Job: to press crushed comb evenly inside the round basket of a honey press. The part lies loose on the comb and is taken out after each batch.

Interfaces, from the vertical axis:
- Basket bore 236 mm.
- In the middle it carries a turned steel socket that takes the screw's thrust. The socket has a neck of 22 mm, 11.5 long, that goes through the part, and a 26 mm shoulder that rests on top. It is welded in.
- The basket's floor is domed, 8 mm high in the middle and falling to nothing at radius 114. The part should come down close to it, without the socket's neck touching.

Load: 4 kN from the socket, 5.5 kN at worst, borne evenly by the comb. Honey, wax and warm water; no coating. 3,000 a year.

At 230 mm across it has 3 mm of room all round, enough to slide without a seal. A flat 4 mm disc isn't strong enough: half the load, 2 kN, acts about 41 mm from the socket's reaction on that half, which averages 147 MPa across the diameter, or 202 at 5.5 kN, and more beside the hole.

So the 304 disc gets depth by pressing. A conical boss, 10 mm high with 15 degree sides, spreads the thrust out to a radius of 57 mm, and six radial ribs, 4 mm high, stiffen the flat beyond it. The boss also gives the socket's neck a hollow to sit in, so the plate reaches the domed floor first.

The blank is laser cut oversize. One stroke presses boss and ribs, with radii that don't tear the sheet, and a second die trims the rim and pierces the 22.5 mm hole, since pressing would distort both.

The part in CadQuery (millimetres):

```python
"""Press plate."""

from math import cos, radians, sin
import cadquery as cq

PLATE_D, PLATE_T, PLATE_HOLE = 230, 4, 22.5
BOSS_R, BOSS_ROUND, BOSS_ANGLE, BOSS_SLOPE = 17, 10, 15, 36
RIBS, RIB_FROM, RIB_TO, RIB_R, RIB_H, RIB_ROUND = 6, 72, 96, 13, 4, 3
FOOT_Z = -2 * BOSS_ROUND * (1 - cos(radians(BOSS_ANGLE))) - BOSS_SLOPE * sin(radians(BOSS_ANGLE))


def pressed_face(diameter, below):
    """A block whose top is the press plate's upper face, or the face that lies this far below it."""
    flat_z, base_z, rib_z = FOOT_Z - below, FOOT_Z - 8 * PLATE_T, FOOT_Z + RIB_H - RIB_R
    run, drop = sin(radians(BOSS_ANGLE)), 1 - cos(radians(BOSS_ANGLE))
    crest_r, foot_r = BOSS_ROUND - below, BOSS_ROUND + below
    rib_r = RIB_R - below
    diagonal = rib_r * sin(radians(45))

    rib = (
        cq.Workplane("XY")
        .moveTo(RIB_FROM - rib_r, 0)
        .threePointArc((RIB_FROM - diagonal, diagonal), (RIB_FROM, rib_r))
        .lineTo(RIB_TO, rib_r)
        .threePointArc((RIB_TO + diagonal, diagonal), (RIB_TO + rib_r, 0))
        .close()
        .revolve(360, (0, 0, 0), (1, 0, 0))
        .translate((0, 0, rib_z))
    )
    block = (
        cq.Workplane("XZ")
        .moveTo(0, -below)
        .lineTo(BOSS_R, -below)
        .tangentArcPoint((crest_r * run, -crest_r * drop))
        .polarLine(BOSS_SLOPE, -BOSS_ANGLE)
        .tangentArcPoint((foot_r * run, -foot_r * drop))
        .lineTo(diameter / 2, flat_z)
        .lineTo(diameter / 2, base_z)
        .lineTo(0, base_z)
        .close()
        .revolve(360, (0, 0, 0), (0, 1, 0))
    )
    for i in range(RIBS):
        block = block.union(rib.rotate((0, 0, 0), (0, 0, 1), i * 360 / RIBS))

    # the rib roots lie on the flat, away from the plate's axis
    return (
        block.edges()
        .filter(lambda e: abs(e.Center().z - flat_z) < 0.01 and e.Center().Length > RIB_FROM / 2)
        .fillet(RIB_ROUND + below)
    )


plate = (
    pressed_face(PLATE_D, 0)
    .cut(pressed_face(2 * PLATE_D, PLATE_T))
    .faces(">Z")
    .workplane(origin=(0, 0, 0))
    .hole(PLATE_HOLE)
)

result = plate
```
